Design the slide that carries a marking head round a column; 300 a year. From the lift screw's axis, y back and z from the slide's lower end: four rail blocks, 32 x 58.8 mm, sit at x ±32 with mounting faces at y 16, each with four M3 threads on a 25 mm square. The column's sides are at x ±52.5, and its rear trough is 35 mm wide and 24.5 mm deep from the rails' seats at y 0. A cover, as wide as the column, starts at y 28.5. The bronze nut's body is 25 mm across and 25 mm long, with M4 screws at y ±17.5. The head's rear plane is y -56, with M8 bolts at x ±61.5, z 70 and 108, and 6 mm dowels at z 89. An M10 clamp screw works through the right side at y -6.5, z 12. A 100 N push may act on the head 217 mm forward and 194 mm to the side.

The section is the same all the way up, so I extrude it in 6061 and mill only the working faces, with 0.7 mm left on them for that. A 10 mm plate lies behind the rail blocks, and a boss for the nut stands in the trough with 1.5 mm of room. Two arms, 15 mm thick, pass the column with 1.5 mm each side.

At 125 mm long, it spaces the blocks 63 mm apart. The push tips the head forward with 21.7 N m, which is 344 N shared by two blocks.

The right blocks lie against a milled shoulder, and the left ones have 0.3 mm of play so that they follow their rail. M3 heads are sunk 3.5 mm, so none stands out towards the cover. The M8 heads stand out 8 mm, to y 34, but they pass outside the cover's sides with 2.5 mm of room. Block seats, shoulder and head faces are cut in one set-up, which keeps the head square to the rails.

The part in FreeCAD (millimetres):

```python
"""Lift slide."""

import math
import FreeCAD as App
import Part
from FreeCAD import Vector

UP = Vector(0, 0, 1)
LEFT = Vector(-1, 0, 0)
BACK = Vector(0, 1, 0)
FRONT = Vector(0, -1, 0)
PITCH = {3: 0.5, 4: 0.7, 5: 0.8, 6: 1.0, 8: 1.25, 10: 1.5, 12: 1.75}
CLEAR = {3: 3.4, 4: 4.5, 5: 5.5, 6: 6.6, 8: 9.0}
COUNTERBORE = {3: 6, 4: 8, 6: 11}
DRILL_POINT = 140
LEAD_IN = 0.5
PRESS = 0.02
REAM_ROOM = 0.6
SEAT_PLAY = 0.3


def corners(x, y, about=(0, 0)):
    return [(about[0] + i * x, about[1] + j * y) for i in (-1, 1) for j in (-1, 1)]


TABLE_T = 12
TABLE_D = 340  # depth
FOOT_H = 20
TABLE_Z = FOOT_H + TABLE_T
COLUMN_Y = 128
COLUMN_H = 642
PORT_Y = (-30, -6.5)
CAP_Z = TABLE_Z + COLUMN_H
LIFT_RANGE = (-51, 249)
RAIL_X = 32
RAIL_BLOCK = (32, 16, 58.8)
RAIL_BLOCK_SCREWS = corners(12.5, 12.5)
SLIDE_Z = 300
SLIDE_H = CAP_Z - LIFT_RANGE[1] - SLIDE_Z
SLIDE_T, SLIDE_SINK, SLIDE_SEAT_X, ARM_X = 10, 3.5, 50, (54, 69)
SLIDE_BACK, SLIDE_FRONT, SLIDE_STOCK = RAIL_BLOCK[1] + SLIDE_T, -23, 0.7
SHOULDER_X = RAIL_X - RAIL_BLOCK[0] / 2
RAIL_BLOCKS = [(x, z) for x in (-RAIL_X, RAIL_X) for z in (31, SLIDE_H - 31)]
SLIDE_SCREWS = [(x + u, z + v) for x, z in RAIL_BLOCKS for u, v in RAIL_BLOCK_SCREWS]
NUT_D = 25
NUT_L = 25
NUT_SCREW_Y = 17.5
SLIDE_BORE = 24
HANG_X, HANG_Z = sum(ARM_X) / 2, (370, 408)
DOWEL_Z, DOWEL_D = sum(HANG_Z) / 2, 6
CLAMP_Y = PORT_Y[1]
CLAMP_Z = 312
CLAMP_THREAD = 10
HOOD_D = 242  # depth
HEAD_BACK = -TABLE_D / 2 + HOOD_D


def slab(x, y, z):
    return Part.makeBox(x[1] - x[0], y[1] - y[0], z[1] - z[0], Vector(x[0], y[0], z[0]))


def both(size):
    return (-size / 2, size / 2)


def drill(body, points, way, d, depth, blind=False, lead=0):
    """Holes from the points; a blind one ends in the drill's point, and lead is the chamfer at the mouth."""
    body = body.cut([Part.makeCylinder(d / 2, depth, Vector(*p), way) for p in points])
    if blind:
        tip = d / 2 / math.tan(math.radians(DRILL_POINT / 2))
        body = body.cut([Part.makeCone(d / 2, 0, tip, Vector(*p) + way * depth, way) for p in points])
    if lead:
        body = lead_in(body, points, way, d, lead)
    return body


def lead_in(body, points, way, d, lead=LEAD_IN):
    return body.cut([Part.makeCone(d / 2 + lead, d / 2, lead, Vector(*p), way) for p in points])


def tap(body, points, way, d, depth):
    """Blind threads, drilled two pitches deeper."""
    body = drill(body, points, way, d - PITCH[d], depth + 2 * PITCH[d], blind=True)
    return drill(body, points, way, d, depth)


def mirrored(half):
    """An outline from its right half."""
    return [*half, *[(-x, y) for x, y in reversed(half)]]


def pin_seats(body, points, way, d, depth):
    """Reamed for pressed dowels, and drilled a little deeper."""
    body = drill(body, points, way, d - PRESS, depth, lead=0.3)
    return drill(body, points, way, d - 0.2, depth + REAM_ROOM, blind=True)


ARM_FRONT = HEAD_BACK - COLUMN_Y


def upright_edges(body, wanted):
    """The edges along z whose y is wanted."""
    return [e for e in body.Edges if e.BoundBox.ZLength > SLIDE_H / 2 and wanted(e.CenterOfMass.y)]


def slide_section():
    """As extruded: a plate behind the rail blocks, the nut's boss between them, and two arms that reach round the column to the head."""
    boss, seat, front = SHOULDER_X + SLIDE_STOCK, RAIL_BLOCK[1] - SLIDE_STOCK, ARM_FRONT - SLIDE_STOCK
    outline = mirrored([(boss, SLIDE_FRONT), (boss, seat), (ARM_X[0], seat), (ARM_X[0], front), (ARM_X[1], front), (ARM_X[1], SLIDE_BACK)])
    points = [Vector(x, y, 0) for x, y in outline]
    section = Part.Face(Part.makePolygon(points + points[:1])).extrude(UP * SLIDE_H)
    section = section.makeFillet(6, upright_edges(section, lambda y: abs(y - SLIDE_FRONT) < 0.01))
    section = section.makeFillet(0.6, upright_edges(section, lambda y: y < front + 0.01 or y > seat - 0.01))
    return drill(section, [(0, 0, 0)], UP, SLIDE_BORE, SLIDE_H)


SLIDE_SEATS = [(-SLIDE_SEAT_X, SEAT_PLAY - SHOULDER_X), (SHOULDER_X, SLIDE_SEAT_X)]

slide = slide_section()
for seat in SLIDE_SEATS:
    slide = slide.cut(slab(seat, (SLIDE_FRONT, RAIL_BLOCK[1]), (0, SLIDE_H)))
slide = slide.cut(slab(both(2 * ARM_X[1]), (ARM_FRONT - SLIDE_STOCK, ARM_FRONT), (0, SLIDE_H)))
slide = drill(slide, [(x, SLIDE_BACK, z) for x, z in SLIDE_SCREWS], FRONT, CLEAR[3], SLIDE_T)
slide = drill(slide, [(x, SLIDE_BACK, z) for x, z in SLIDE_SCREWS], FRONT, COUNTERBORE[3], SLIDE_SINK)
slide = drill(slide, [(0, 0, 0)], UP, NUT_D, NUT_L + 1, lead=LEAD_IN)
slide = tap(slide, [(0, -NUT_SCREW_Y, 0), (0, NUT_SCREW_Y, 0)], UP, 4, 12)
slide = drill(slide, [(x, ARM_FRONT, z - SLIDE_Z) for x in (-HANG_X, HANG_X) for z in HANG_Z], BACK, CLEAR[8], SLIDE_BACK - ARM_FRONT)
slide = pin_seats(slide, [(x, ARM_FRONT, DOWEL_Z - SLIDE_Z) for x in (-HANG_X, HANG_X)], BACK, DOWEL_D, 10)
slide = drill(slide, [(ARM_X[1], CLAMP_Y, CLAMP_Z - SLIDE_Z)], LEFT, CLAMP_THREAD, ARM_X[1] - ARM_X[0])

result = slide.removeSplitter()
Part.show(result)
```
